- Lever on a servo that raises and lowers a small robot's forearm through a pull rod.
- Datum: servo axis.
- Servo horn: hub 6.9 mm across, which must pass through the lever. Its arm lies on the far face, tied by a 2 mm screw at 11.5 mm.
- Space between servo case and horn arm: 3.8 mm.
- Rod: M3 bolt at 35 mm, the length of the forearm's tail. The rod runs 0.2 mm off the face, at 35° to 150° to the lever.
- Servo stall torque: 0.18 N m.
- With the lever level, a plate stands 40.8 mm behind the axis, its top 8.5 mm below it.
- Dry classroom use, many cycles.
- One per robot: 1,000 a year.

At stall, the rod pushes across the lever with 0.18 / 0.035 = 5.1 N. Since the rod can stand at 150° to it, the full rod force reaches 10 N.

A 3 mm plywood lever, laser-cut, fits the 3.8 mm space. Bending peaks at the horn's screw: 5.1 N × 23.5 mm = 121 N mm. A width of 9 mm, less a 2.2 mm hole, holds that to 3 MPa. The screw itself bears 180 / 11.5 = 16 N.

The hub needs a 7.1 mm hole, which would leave under 1 mm at each side of a 9 mm bar. A 12 mm round boss brings that to 2.45 mm. The rod's hole is 3.1 mm, a snug pivot, with 2.95 mm of wood beyond it. The tip reaches 39.5 mm, short of the plate behind.

The model, in CadQuery:

```python
"""Crank."""

import cadquery as cq

T = 3  # sanded laser plywood, bought to 2.85-3.05
SNUG = 3.1
SMALL_CLEAR = 2.2  # for a 2 mm screw
HORN_HUB = 6.9
HORN_SCREW_R = 11.5
HUB_HOLE, LEVER_BOSS = HORN_HUB + 0.2, 12
TAIL = 35
FOREARM_W = 9


def bar(start, end, width):
    return (
        cq.Workplane("XY")
        .center((start + end) / 2, 0)
        .slot2D(end - start + width, width)
        .extrude(T)
    )


def holes(points, d):
    return cq.Workplane("XY").pushPoints(points).circle(d / 2).extrude(T)


def horn_holes():
    return holes([(0, 0)], HUB_HOLE).union(holes([(HORN_SCREW_R, 0)], SMALL_CLEAR))


crank = (
    bar(0, TAIL, FOREARM_W)
    .union(cq.Workplane("XY").circle(LEVER_BOSS / 2).extrude(T))
    .cut(horn_holes())
    .cut(holes([(TAIL, 0)], SNUG))
)

result = crank
```
